- Fixed axle for a joint between two plastic or metal finger bones of a robotic hand.
- An M3 screw clamps it between the flat face of one bone and a 7 mm washer.
- The other bone turns on it. This one is 6.5 thick, with a reamed 5 mm bore, and needs 0.1 of side play.
- The two bones must stay 0.5 apart.
- On the fixed bone, a stop lug begins 4.5 from the axis.
- A knock on the finger presses the joint with about 300 N.
- Greased, indoors; 80 a year.

The screw has to be tight while the joint stays free, so the sleeve takes the clamping force and is slightly longer than the bone that turns on it: 6.6 mm for 6.5 mm.

It is turned from stainless steel 303, which cuts cleanly and needs no plating that could wear off. The running diameter is 4.95 mm, for 0.05 mm of clearance in the bore. A 300 N knock on 5 x 6.5 mm is 9 MPa on the moving bone.

A flange 0.5 mm thick keeps the bones apart. At 8 mm in diameter it spreads the clamping force on the fixed bone and still ends 0.5 mm short of the stop lug. The bore is 3.1 mm, close round the screw, so that the sleeve sits centred. A 0.1 mm lead at the free end helps it into the bone.

The model, in CadQuery:

```python
"""Joint sleeve."""

import cadquery as cq

M3 = 3
PLATE = 4  # segments, links, palm and panels
FINGER_BOSS = 2.5
PLAY = 0.1
SLEEVE_D, SLEEVE_FLANGE_D, SLEEVE_FLANGE, SLEEVE_LEAD = 5, 8, 0.5, 0.1
RUN = 0.05  # running clearance, off the shaft


def flanged(bore, d, flange_d, flange, length):
    """A pivot sleeve that its screw clamps; the link or segment runs on it."""
    r, lead = (d - RUN) / 2, SLEEVE_LEAD
    return (
        cq.Workplane("XY")
        .circle(flange_d / 2)
        .extrude(flange)
        .faces(">Z")
        .workplane()
        .circle(r)
        .extrude(length)
        .faces(">Z")
        .edges()
        .chamfer(lead)
        .faces(">Z")
        .workplane()
        .hole(bore)
    )


JOINT_SLEEVE = (M3 + PLAY, SLEEVE_D, SLEEVE_FLANGE_D, SLEEVE_FLANGE, FINGER_BOSS + PLATE + PLAY)

result = flanged(*JOINT_SLEEVE)
```
